You are designing the last bevel gear before the reducer that turns the robot's tool. Datum is the point where its axis meets the driving shaft's, at 90°.

The driving gear has 16 straight teeth, module 3, 20° pressure angle, 7.5 mm long; the ratio is 1 to 1. Ours drives the reducer's input sleeve, which has a 17 mm bore from 32 to 80 mm from the datum and a keyway for a 5 mm key. The sleeve is its only support. Fitters set the mesh by moving leaves between two 0.5 mm shim packs, one at each end of the sleeve; a 17 mm circlip closes the far end. The gear turns in a 64 mm round room.

Peak torque is 33 N m, reversing, at 1,800 rpm in grease. Quantity: 600 a year.

Gear and shaft are one piece, which saves a joint that could add play in front of the reducer. It is turned from 16MnCr5, its 16 teeth are milled, and after case hardening the shaft is ground.

The teeth are the weak point. At their mean radius of 21.3 mm the peak force is 1,550 N, roughly 230 MPa at the root, hence the hardened case. Over the tips the gear measures 51.4 mm, which leaves 6 mm in the room.

A 22 mm shoulder ends at 31.5 mm and the circlip's groove starts at 80.5. The 49 mm between them hold the sleeve and both shim packs exactly, so moving a leaf shifts the gear without adding end play. The key is 40 mm long: 33 N m presses its flank with about 55 MPa.

The model, in build123d:

```python
"""Twist mitre gear."""

import math
from collections import namedtuple
from build123d import *

HERE = Location()


def along_x(x, y=0, z=0, way=1):
    return Plane((x, y, z), x_dir=(0, 0, 1), z_dir=(way, 0, 0)).location


def turn(angle):
    return Rot(0, 0, angle)


def polar(radius, angle, centre=(0, 0)):
    return (centre[0] + radius * math.cos(math.radians(angle)), centre[1] + radius * math.sin(math.radians(angle)))


LEAD_IN = 0.5
Turned = namedtuple("Turned", "outside inside grooves bore_grooves", defaults=((), (), ()))  # rows (d, from, to); d may be a pair, for a cone
KEY_SEAT = {5: 3, 6: 3.5, 8: 4}  # depth in the shaft, DIN 6885
BEVEL_BACKLASH = 0.03
Bevel = namedtuple("Bevel", "teeth face front shaft key pin", defaults=(None, None))  # key: (z, length); pin: (d, z)
BEVEL_MODULE, BEVEL_TIP, BEVEL_ROOT = 3, 2.4, 3.75
TWIST_MITRE = Bevel(16, 7.5, 20, Turned([(22, 28, 31.5), (17, 31.5, 83.5)], (), [(16.2, 80.5, 81.6)]), (57, 40))


def spun(profile, at=HERE):
    """A solid of revolution about z from corners (radius, z), or (radius, z, fillet)."""
    with BuildPart() as body:
        with BuildSketch(Plane.XZ):
            add(outlined(profile))
        revolve(axis=Axis.Z)
    return at * body.part


def outlined(corners, radius=0):
    """A face through corners (x, y) or (x, y, fillet); radius rounds all of them."""
    points = [c[:2] for c in corners]
    if sum(a[0] * b[1] - a[1] * b[0] for a, b in zip(points, points[1:] + points[:1])) < 0:
        points.reverse()
    with BuildSketch() as face:
        Polygon(*points, align=None)
        if radius:
            fillet(face.vertices(), radius)
        for x, y, r in (c for c in corners if len(c) == 3):
            fillet(face.vertices().sort_by_distance((x, y, 0))[0], r)
    return face.sketch


def rod(d, low, high, at=HERE, taper=0):
    """A cylinder, or a cone that narrows by taper a millimetre from low to high."""
    return spun([(0, low), (d / 2, low), (d / 2 - taper * abs(high - low), high), (0, high)], at)


def contour(rows, way=1):
    """Corners (radius, z) along rows of a turned piece, with a lead-in at each edge. way: 1 outside, -1 inside."""
    ends = [(d if isinstance(d, tuple) else (d, d), low, high) for d, low, high in rows]
    points = []
    for k, ((d0, d1), low, high) in enumerate(ends):
        before = way * (d0 - ends[k - 1][0][1]) if k else 9
        after = way * (d1 - ends[k + 1][0][0]) if k + 1 < len(ends) else 9
        edge = lambda drop: LEAD_IN if d0 == d1 and d0 and drop > 1.5 else 0
        for r, z in ((d0 / 2 - way * edge(before), low), (d0 / 2, low + edge(before)), (d1 / 2, high - edge(after)), (d1 / 2 - way * edge(after), high)):
            if not points or math.dist(points[-1], (r, z)) > 1e-6:
                points.append((r, z))
    return points


def grooved(grooves, way=1):
    """way: 1 outside, -1 inside."""
    for d, low, high in grooves:
        add(spun([(d / 2, low), (d / 2 + 4 * way, low), (d / 2 + 4 * way, high), (d / 2, high)]), mode=Mode.SUBTRACT)


def key_place(shaft, width, z):
    """Where a parallel key lies in a shaft along z: on its +x side."""
    return along_x(shaft / 2 - KEY_SEAT[width], 0, z)


def key_shape(width, height, length):
    with BuildPart() as key:
        with BuildSketch():
            SlotOverall(length, width)
        extrude(amount=height)
    return key.part


def involute_half(module, teeth, radius, backlash):
    """Half the angle of a tooth at that radius, in degrees."""
    pitch, involute = module * teeth / 2, lambda a: math.tan(a) - a
    pressure = math.radians(20)
    return math.degrees((math.pi * module / 2 - backlash) / 2 / pitch + involute(pressure) - involute(math.acos(min(1, pitch * math.cos(pressure) / radius))))


def bevel_gap(gear):
    """Half of a tooth gap on the back cone, from the root's middle to beyond the tip: three points of the round root, two more of the flank."""
    cone = BEVEL_MODULE * gear.teeth / math.sqrt(2)
    virtual = gear.teeth * math.sqrt(2)
    start = cone - 2.1
    flank = [polar(r, 180 / virtual - involute_half(BEVEL_MODULE, virtual, r, BEVEL_BACKLASH)) for r in (start, cone + 0.4, cone + BEVEL_TIP + 0.6)]
    floor = cone - BEVEL_ROOT
    root = [(floor, 0), (floor + 0.293 * (flank[0][0] - floor), 0.707 * flank[0][1])]
    return [Vector(u / math.sqrt(2), v, (2 * cone - u) / math.sqrt(2)) for u, v in root + flank]


def bevel_head(gear):
    """Corners (radius, z) of a mitre gear's blank, from its front face round to its back."""
    pitch = BEVEL_MODULE * gear.teeth / 2
    toe = 1 - gear.face / (pitch * math.sqrt(2))
    tip = (pitch + BEVEL_TIP / math.sqrt(2), pitch - BEVEL_TIP / math.sqrt(2))
    back = gear.shaft.outside[0][1]
    return [(2 * pitch * toe - gear.front, gear.front), (tip[0] * toe, tip[1] * toe), tip, (2 * pitch - back, back)]


gear = TWIST_MITRE

half = bevel_gap(gear)
other = [Vector(p.X, -p.Y, p.Z) for p in half]

def section(size):
    a, b = [p * size for p in half], [p * size for p in other]
    return Wire([Edge.make_three_point_arc(b[2], a[0], a[2]), Edge.make_three_point_arc(*a[2:]), Edge.make_line(a[4], b[4]), Edge.make_three_point_arc(*b[:1:-1])])

cutter = Solid.make_loft([section(0.66), section(1.04)], ruled=True)
first = gear.shaft.outside[0]
inside = contour(gear.shaft.inside, -1)[:-2] if gear.shaft.inside else [(0, gear.front)]
inside.append((inside[-1][0], gear.shaft.outside[-1][2]))
with BuildPart() as part:
    add(spun(bevel_head(gear) + [(first[0] / 2, first[1])] + contour(gear.shaft.outside)[2:] + inside[::-1]))
    add([turn(k * 360 / gear.teeth) * cutter for k in range(gear.teeth)], mode=Mode.SUBTRACT)
    grooved(gear.shaft.grooves)
    if gear.key:
        add(key_place(17, 5, gear.key[0]) * key_shape(5, 5, gear.key[1]), mode=Mode.SUBTRACT)
    if gear.pin:
        add(rod(gear.pin[0], -30, 30, along_x(0, 0, gear.pin[1])), mode=Mode.SUBTRACT)

result = part.part
```
